Under a drone's belly hangs the fixed half of a quick payload mount. Datum: centre of its top face, z up, mm.

The payload's disc is 92 across with three tabs to radius 60, 3.5 thick. Locked, they centre on 90° (32° wide), 210° and 330° (20° each). The disc enters from below, turned 30° anticlockwise, and turns back to lock. A plate on the top face roofs the tabs' path.

A sprung plunger, thread M8 × 1 × 5 long, with a 4 mm pin that travels 4, comes up from below at 90°, radius 54, into the wide tab. It must drop in before the disc meets its stop.

Four M4 studs come down at (±50, ±50), inside 7 mm pilots that reach 1 below the top face. Cable fittings on the x axis start 66.5 out; depth is limited to 15.

Load: 7 kg at 3 g, 206 N. Grit, rain, daily changes. 120 yearly.

Tabs that slide in grit every day need a hard metal track. I cut the outline, the entry opening and three lightening slots from 10 mm 6061-T6 plate with the laser, then mill what is stepped and hard-anodise it.

The entry follows the disc with 0.4 mm of play. The tracks are milled 3.6 mm deep from the top, so 3.5 mm tabs run under the roof with 0.1 mm to spare. They rest on 6.4 mm of metal.

Each track runs 0.4° past the locked place. At the pin's radius that is 0.38 mm, so the pin drops before a tab meets its stop. The plunger's 5 mm thread ends below the track's floor, and its pin reaches 2.6 mm above it, into the tab.

The body is 131 mm across, which clears the cable fittings by 1 mm. Four ears carry M4 threads, with 7.1 mm counterbores 1.3 mm deep for the pilots.

The model, in FreeCAD:

```python
"""Bayonet ring."""

import math
import FreeCAD as App
import Part
from FreeCAD import Vector

SPACER_DOWN = 2.5
PILOT_HOLE = 7.1
PAYLOAD_SQUARE = 100  # four M4 on a square
RING_D, RING_T, RING_EAR_D, RING_POCKET, BACK_T = 131, 10, 14, 3.6, 1.5
RING_PLAY, TRACK_PLAY, RING_SLOTS, RING_SLOT = 0.4, 0.1, (42, 168, 285), (56, 7, 34)  # at the entry and in the track; lightening slots: radius, width, arc
PLATE_D = 92
TAB_R = 60
BAYONET_TURN = 30
TABS = {90: 32, 210: 20, 330: 20}  # bearing and arc: the wide tab fits only its own entry
LOCK_ANGLE = 90
LOCK_R = 54
LOCK_THREAD = 8
LOCK_OVERRUN = 0.4  # degrees: the tracks end past the locked place, so the pin drops home before a tab meets its stop
DOWN = Vector(0, 0, -1)


def polar(r, angle):
    return Vector(r * math.cos(math.radians(angle)), r * math.sin(math.radians(angle)), 0)


def corners(size, at=(0, 0)):
    return [Vector(at[0] + sx * size[0] / 2, at[1] + sy * size[1] / 2, 0) for sx in (-1, 1) for sy in (-1, 1)]


def arc_edge(radius, start, end, centre=Vector(0, 0, 0)):
    points = [centre + polar(radius, angle) for angle in (start, (start + end) / 2, end)]
    return Part.Arc(*points).toShape()


def line_edge(start, end):
    return Part.LineSegment(start, end).toShape()


PAYLOAD_HOLES = corners((PAYLOAD_SQUARE, PAYLOAD_SQUARE))


def bayonet_outline(start, end, play, corner):
    """The round opening, for the entry or the tracks, with a lobe at each tab whose edges are turned on by start and end degrees."""
    bore = PLATE_D / 2 + play
    radius = TAB_R + play
    inset = radius - corner  # the corner arcs' centres lie on this radius
    turn = math.degrees(math.asin(corner / inset))
    foot = math.sqrt(inset**2 - corner**2)  # where a corner arc meets the lobe's straight edge
    lobes = [(tab - arc / 2 + start, tab + arc / 2 + end) for tab, arc in TABS.items()]
    following = [lobe[0] for lobe in lobes[1:]] + [lobes[0][0] + 360]
    edges = []
    for (a, b), following_start in zip(lobes, following):
        edges += [
            line_edge(polar(bore, a), polar(foot, a)),
            arc_edge(corner, a - 90, a + turn, polar(inset, a + turn)),
            arc_edge(radius, a + turn, b - turn),
            arc_edge(corner, b - turn, b + 90, polar(inset, b - turn)),
            line_edge(polar(foot, b), polar(bore, b)),
            arc_edge(bore, b, following_start),
        ]
    return Part.Face(Part.Wire(edges))


def ring_outline():
    """The disc with an ear at each payload hole, blended in with 6 mm fillets."""
    radius, ear, blend = RING_D / 2, RING_EAR_D / 2, 6
    reach = math.hypot(PAYLOAD_SQUARE / 2, PAYLOAD_SQUARE / 2)
    out = radius + blend  # the fillets' centres lie on this radius
    turn = math.acos((out**2 + reach**2 - (ear + blend) ** 2) / (2 * out * reach))
    lean = math.degrees(math.atan2(out * math.sin(turn), out * math.cos(turn) - reach))
    turn = math.degrees(turn)
    edges = []
    for angle in (45, 135, 225, 315):
        edges += [
            arc_edge(blend, angle - turn + 180, angle - lean + 180, polar(out, angle - turn)),
            arc_edge(ear, angle - lean, angle + lean, polar(reach, angle)),
            arc_edge(blend, angle + lean + 180, angle + turn + 180, polar(out, angle + turn)),
            arc_edge(radius, angle + turn, angle + 90 - turn),
        ]
    return Part.Face(Part.Wire(edges))


def slot_outline(radius, width, start, end):
    return Part.Face(Part.Wire([
        arc_edge(radius + width / 2, start, end),
        arc_edge(width / 2, end, end + 180, polar(radius, end)),
        arc_edge(radius - width / 2, end, start),
        arc_edge(width / 2, start + 180, start + 360, polar(radius, start)),
    ]))


RING_TRACK = (-LOCK_OVERRUN, BAYONET_TURN, TRACK_PLAY, 2.5)
RING_ENTRY = (BAYONET_TURN - RING_PLAY, BAYONET_TURN + RING_PLAY, RING_PLAY, 2.5)
RING_PILOT = SPACER_DOWN - BACK_T + 0.3


def ring_blank():
    radius, width, arc = RING_SLOT
    blank = ring_outline().extrude(DOWN * RING_T)
    blank = blank.cut(bayonet_outline(*RING_ENTRY).extrude(DOWN * RING_T))
    for angle in RING_SLOTS:
        slot = slot_outline(radius, width, angle - arc / 2, angle + arc / 2)
        blank = blank.cut(slot.extrude(DOWN * RING_T))
    return blank


ring = ring_blank()
ring = ring.cut(bayonet_outline(*RING_TRACK).extrude(DOWN * RING_POCKET))
for hole in PAYLOAD_HOLES:
    ring = ring.cut(Part.makeCylinder(4 / 2, RING_T, hole, DOWN))
    ring = ring.cut(Part.makeCylinder(PILOT_HOLE / 2, RING_PILOT, hole, DOWN))
ring = ring.cut(Part.makeCylinder(LOCK_THREAD / 2, RING_T, polar(LOCK_R, LOCK_ANGLE), DOWN))

result = ring.removeSplitter()
Part.show(result)
```
